The front and rear shells of a robot meet at a vertical seam on each side. High up, the rear shell's edge needs a hold on the front shell, but must still come off for service.
- Both shells are painted plastic, 3 mm thick, with no bosses inside.
- The rear shell has a hole for an M4 screw, 14 mm behind the seam. The screw goes in from outside, with no access behind.
- No hole or screw is allowed in the front shell.
- From the screw to the front shell's inside, the wall turns inward by about 11 degrees.
- Load: a hand pulling the rear edge with 100 N.
- Needed: 600 a year.

With no screw allowed in front, one end is bonded and the other carries a thread. The tab is a strip of 2 mm aluminium, 24 mm wide, laser-cut and bent once.

The threaded end has a 5.4 mm hole for an M4 clinch nut, since nobody can hold a loose one behind the shell. It runs 9 mm past the hole. On the other side the bend comes after 13 mm, just before the seam, and turns 11 degrees, so the far end lies along the front shell.

That end is 26 mm long. About 25 × 24 mm of it overlaps the front shell, so a pull of 100 N averages 0.17 MPa on the adhesive. But an outward pull acts at the screw, about 27 mm from the middle of the bond, and levers the tab over the front shell's edge: 2,700 N·mm on a section modulus of 24 × 25² / 6 = 2,500 mm³ makes 1.1 MPa, which presses at the seam and peels at the far end. The pull itself presses the tab on the shell with 0.17 MPa, so about 0.9 MPa of peel is left at the far end. The tab also flexes, which moves the peel toward the seam and raises it further, so pull a bonded sample outward with 100 N before the series is made. If the tab is screwed to the rear shell before the adhesive sets, its nut ends up in line with the hole.

CAD program (build123d, mm):

```python
"""Top seam tab."""

import math
from build123d import *

TAB_W = 24  # tabs that are bonded into the shells
TOP_SEAM_TAB = (9, 13, 26, 11)
SHEET_T = 2
BEND_R = 2
CLINCH = {3: (4.2, 6.3, 1.5), 4: (5.4, 7.9, 2), 5: (6.4, 8.7, 2)}  # hole, body, height


def bent(*points):
    """The section of a bent sheet, from the corners of its middle line."""
    corners = [Vector(p) for p in points]
    ways = [(b - a).normalized() for a, b in zip(corners, corners[1:])]
    sideways = [Vector(-way.Y, way.X) * SHEET_T / 2 for way in ways]
    shifts = [sideways[0], *((a + b) / (1 + a.normalized().dot(b.normalized())) for a, b in zip(sideways, sideways[1:])), sideways[-1]]
    with BuildSketch() as section:
        Polygon(*(p - s for p, s in zip(corners, shifts)), *(p + s for p, s in zip(corners[::-1], shifts[::-1])), align=None)
        for corner, shift, before, after in zip(corners[1:], shifts[1:], ways, ways[1:]):
            inward = shift * math.copysign(1, before.cross(after).Z)
            fillet(section.vertices().sort_by_distance(corner + inward)[0], BEND_R)
            fillet(section.vertices().sort_by_distance(corner - inward)[0], BEND_R + SHEET_T)
    return section.sketch


def bent_tab(end, bend, bonded, angle):
    """Its outer face lies on z = 0 at the nut; the bent end is bonded."""
    corner = Vector(bend, -SHEET_T / 2)
    with BuildPart() as tab:
        extrude(Plane.XZ * bent((-end, -SHEET_T / 2), corner, corner + Vector(bonded, 0).rotate(Axis.Z, -angle)), TAB_W / 2, both=True)
        Hole(CLINCH[4][0] / 2)
    return tab.part


result = bent_tab(*TOP_SEAM_TAB)
```
